Liquid poured from a glass lab bottle tends to creep down the neck into the thread. Design the part on the rim that makes the stream break cleanly and sends the last drop back inside.

The rim carries a glass bead 38 ± 0.2 mm across and 2 mm high, with edges rounded at 0.6 mm. Under it a 35 degree ramp leads to a groove 37.2 mm across, which ends on a ledge 3.8 mm below the rim. A screw cap passes over the part with thread crests 42.45 mm across; its ceiling stops 2 mm above the rim, or 1.2 mm when its seal is worn. The part must go on and come off by hand for washing, and stay on in steam at 121 °C. We need 100,000 a year.

Water wets polypropylene poorly, and it is springy and bears the steam, so this is a closed hoop of medical PP with a 0.6 mm wall. It is injection moulded and gated under the foot, which keeps the gate mark off the pouring edge.

The flare is 41 mm across, with a 0.5 mm edge standing 0.5 mm above the glass. On the bead it grows to 41.3 mm and clears the cap's crests by 0.57 mm a side. A dish slopes in to a 45 degree shoulder that rests on the bead's edge, flush with the rim, so the last drop runs back.

The 37.7 mm bore grips by 0.15 mm a side, but heat takes that up near 85 °C. A rounded barb 37.3 mm across therefore hooks under the bead and still catches by about 0.1 mm at 121 °C. With the smallest bead and largest ring it stops catching near 100 °C. A deeper barb would be hard to press on by hand.

The part in OpenSCAD (millimetres):

```openscad
// Pouring ring, unstretched. Its foot is at z = 0 and the glass rim at z = 3.5.

$fn = 192;

BEAD_D = 38;
BEAD_R = 0.6;
RAMP = 35;  // degrees from the axis, under the glass bead and on the ring's barb
DRAFT = 0.8;
RING_H = 4;
RING_WALL = 0.6;
FLARE_D = 41;
EDGE_T = 0.5;
EDGE_RISE = 0.5;  // the edge stands above the glass rim
RING_GRIP = 0.15;  // stretch on the glass bead
CATCH = 0.25;  // the barb under it
BARB_Z = 1;
RING_BORE_R = BEAD_D / 2 - RING_GRIP;
ARC_STEPS = 16;

function unit(v) = v / norm(v);
function xy(corner) = [corner[0], corner[1]];

// Arc of radius r that rounds corner p between its neighbours a and b.
function fillet(a, p, b, r) =
    let (
        u = unit(a - p),
        v = unit(b - p),
        half = acos(u * v) / 2,
        centre = p + unit(u + v) * r / sin(half),
        start = p + u * r / tan(half) - centre,
        from = atan2(start[1], start[0]),
        sweep = sign(cross(v, u)) * (180 - 2 * half)
    )
    [for (i = [0 : ARC_STEPS])
        let (angle = from + sweep * i / ARC_STEPS)
        centre + r * [cos(angle), sin(angle)]];

// Corners are [r, z], or [r, z, radius] where they are rounded.
module half_section(corners) {
    n = len(corners);
    polygon([
        for (i = [0 : n - 1])
            let (corner = corners[i])
            each len(corner) == 3
                ? fillet(xy(corners[(i + n - 1) % n]), xy(corner), xy(corners[(i + 1) % n]), corner[2])
                : [corner]
    ]);
}

// What the draft adds to the outer radius over this height, from the foot up.
function lean(height) = height * tan(DRAFT);

bore = RING_BORE_R;
crest = RING_BORE_R - CATCH;
outer = RING_BORE_R + RING_WALL;
rim = RING_H - EDGE_RISE;
chamfer = BEAD_R * (2 - sqrt(2));  // the shoulder lies at 45 degrees on the bead's round edge

rotate_extrude()
    half_section([
        [BEAD_D / 2, 0], [outer, 0], [outer + lean(rim), rim - 0.5, 1],
        [FLARE_D / 2, RING_H - EDGE_T], [FLARE_D / 2, RING_H], [FLARE_D / 2 - EDGE_T, RING_H],  // pouring edge
        [bore - chamfer, rim], [bore, rim - chamfer],  // shoulder, flush with the rim so that the last drop runs back
        [bore, BARB_Z + CATCH / tan(RAMP)], [crest, BARB_Z, 0.5]  // barb, ramped both ways
    ]);
```
